Operators stand on a low step to load a machine. Its tread is a 3 mm plate on a welded frame, and this part is the frame's crosswise member.
- It spans 500 mm between the inner faces of two long rails, or of two legs at the step's ends. The long rails are 40 mm high.
- Its top is level with theirs, as the plate lies on both.
- Five stand in a row, 442.5 mm apart.
- At the legs, gussets 4 mm thick meet its underside over a length of 90 mm.
- Load: an operator with a crystal, 1500 N, may stand over the middle of a single one.
- Wet shoes and coolant drips reach the step.
- 300 a year.

For a short beam between two rails, box tube sawn square is enough. I take S235 tube of 30 x 40 x 2 mm, weld it in and powder-coat the frame. The long rails and legs close its ends, so drips can't run into it.

The tube stands on edge. Its 40 mm height equals that of the long rails, which puts the tops in one plane for the plate and the undersides in one plane too. The 30 mm width gives the plate a flat seat and the gussets a face to be welded to.

With 1500 N at mid span and ends that turn freely, the bending moment is 1500 x 500 / 4 = 187,500 N mm. Over a section modulus of about 2800 mm³, that is 67 MPa, little more than a quarter of the steel's yield strength. It sags by about 0.3 mm.

The part in build123d (millimetres):

```python
"""Step cross rail. It runs along z from one end; y points up to the plate."""

from build123d import *

SHEET = 2  # wall of the step's tubes
TUBE = 40
TUBE_WALL = 3
STEP_X = (20, 580)
STEP_LEG = 30
CUT = Mode.SUBTRACT


def length(ends):
    return abs(ends[1] - ends[0])


def box_tube(w, h, long, wall=TUBE_WALL):
    with BuildSketch() as section:
        RectangleRounded(w, h, wall + 1)
        RectangleRounded(w - 2 * wall, h - 2 * wall, 1, mode=CUT)
    extrude(section.sketch, long)


with BuildPart() as part:
    box_tube(STEP_LEG, TUBE, length(STEP_X) - 2 * STEP_LEG, SHEET)

result = part.part
```
